Third reduction wheel of a hobby servo, fixed to the pinion that drives the output. Heights are from the servo's underside, distances from this wheel's axis.
- Driving pinion: axis 9.0 mm away, 10 teeth, module 0.4, 20°, profile shift +0.4, hardened, teeth from 32.9 to 35.75 mm. Reduction 3.5:1.
- Own pinion on the same axis: 11 teeth, module 0.5, profile shift +0.4, turned down to 6.0 mm over the teeth from 33.5 to 35.5 mm. The wheel must pass the full torque into it.
- Below: an output wheel whose top is at 32.9 mm. Its 7.0 mm collar rises past this wheel, 11 mm away.
- Above: a fixed thrust face at 35.58 mm.
- Stall torque 0.71 N m, with shocks when the servo hits its stops; 210 rpm unloaded; greased.
- One per servo, 100,000 a year.

Stall torque puts 0.71 N m / 7 mm = 101 N on the teeth. With a 2 mm face and module 0.4 that is roughly 440 MPa at the root. High-strength aluminium yields near 500 MPa, too close for a gear that also takes shocks. Case-hardened 16MnCr5 gives a tough core and hard flanks.

A 3.5:1 reduction from 10 teeth needs 35. They are shifted in by 0.4 module to suit the pinion, which brings the tip to 14.5 mm and clears the output's collar by 0.26 mm.

The wheel is a plain disc, 2 mm thick, as long as the pinion's turned-down end. That leaves 0.6 mm above the output wheel and 0.08 mm of play under the thrust face.

Its hole is broached to the outline of the pinion's 11 teeth, 0.015 mm tight over their tips. The teeth drive the pinion, so the torque doesn't depend on friction; the press only keeps the wheel from sliding up the pinion. Turning, broaching and hobbing all come before hardening.

CAD program (FreeCAD, mm):

```python
"""Wheel 3. It stands on z = 0, which is 33.5 mm above the servo's underside."""

from math import acos, cos, pi, radians, sin, tan

import FreeCAD as App
import Part
from FreeCAD import Vector

STAGE_3, STAGE_4 = (0.4, 10, 35, 0.01, 0.03), (0.5, 11, 33, 0.01, 0.01)
PRESSURE_ANGLE, ROOT_FILLET = 20, 0.35  # degrees; in modules
SHIFT = 0.4  # pinions are shifted out and wheels in


def pinion_of(stage):
    return stage[0], stage[1], SHIFT, stage[3]


def wheel_of(stage):
    return stage[0], stage[2], -SHIFT, stage[4]


def tip_d(gear):
    module, teeth, shift, _ = gear
    return module * (teeth + 2 + 2 * shift)


WHEEL_3_T = 2.0
SPIGOT_3 = (6.0, 5.2)
PRESS = 0.015  # the spigot's teeth carry the torque, so the press only keeps the wheel on; it closes the bore through the pinion by 0.006 at most


def polar(r, angle):
    return Vector(r * cos(angle), r * sin(angle), 0)


def half_tooth(gear, r):
    """Half the angle that an involute tooth spans at radius r."""
    module, teeth, shift, thinning = gear
    a = radians(PRESSURE_ANGLE)
    at_r = acos(min(1.0, module * teeth / 2 * cos(a) / r))
    return (pi / 2 + 2 * shift * tan(a) - thinning / module) / teeth + (tan(a) - a) - (tan(at_r) - at_r)


def toothed(gear):
    """The outline of a spur gear, with a tooth on +x."""
    module, teeth = gear[:2]
    tip = tip_d(gear) / 2
    root = tip - 2.25 * module
    blend = ROOT_FILLET * module
    start = max(root + blend, module * teeth / 2 * cos(radians(PRESSURE_ANGLE)))
    flank = [(r, half_tooth(gear, r)) for r in (start, (start + tip) / 2, tip)]
    foot = [(root + blend * (1 - sin(t)), flank[0][1] + blend * (1 - cos(t)) / root) for t in (0, pi / 4, pi / 2)]
    edges = []
    for k in range(teeth):
        middle = 2 * pi * k / teeth
        for side in (-1, 1):
            edges.append(Part.Arc(*[polar(r, middle + side * half) for r, half in flank]).toShape())
            edges.append(Part.Arc(*[polar(r, middle + side * half) for r, half in foot]).toShape())
            if start > foot[0][0]:
                edges.append(Part.LineSegment(polar(start, middle + side * flank[0][1]),
                                              polar(foot[0][0], middle + side * foot[0][1])).toShape())
        edges.append(Part.Arc(*[polar(tip, middle + side * flank[2][1]) for side in (-1, 0, 1)]).toShape())
        # the root circle, up to the next tooth
        gap = (foot[2][1], pi / teeth, 2 * pi / teeth - foot[2][1])
        edges.append(Part.Arc(*[polar(root, middle + a) for a in gap]).toShape())
    return Part.Wire(Part.sortEdges(edges)[0])


def serration(gear, spigot):
    """Corners of the broached hole that grips a pinion's turned-down teeth."""
    outer, inner = (spigot[0] - PRESS) / 2, spigot[1] / 2
    flank = [(r, half_tooth(gear, r)) for r in (inner, (inner + outer) / 2, outer)]
    tooth = [(r, -half) for r, half in flank] + [(outer, 0)] + [(r, half) for r, half in reversed(flank)]
    return [polar(r, 2 * pi * k / gear[1] + a) for k in range(gear[1]) for r, a in tooth]


stage = STAGE_3
width = WHEEL_3_T
next_stage = STAGE_4
spigot = SPIGOT_3

wheel = Part.Face(toothed(wheel_of(stage))).extrude(Vector(0, 0, width))
corners = serration(pinion_of(next_stage), spigot)
hole = Part.Face(Part.makePolygon(corners + corners[:1])).extrude(Vector(0, 0, width))

result = wheel.cut(hole)
Part.show(result)
```
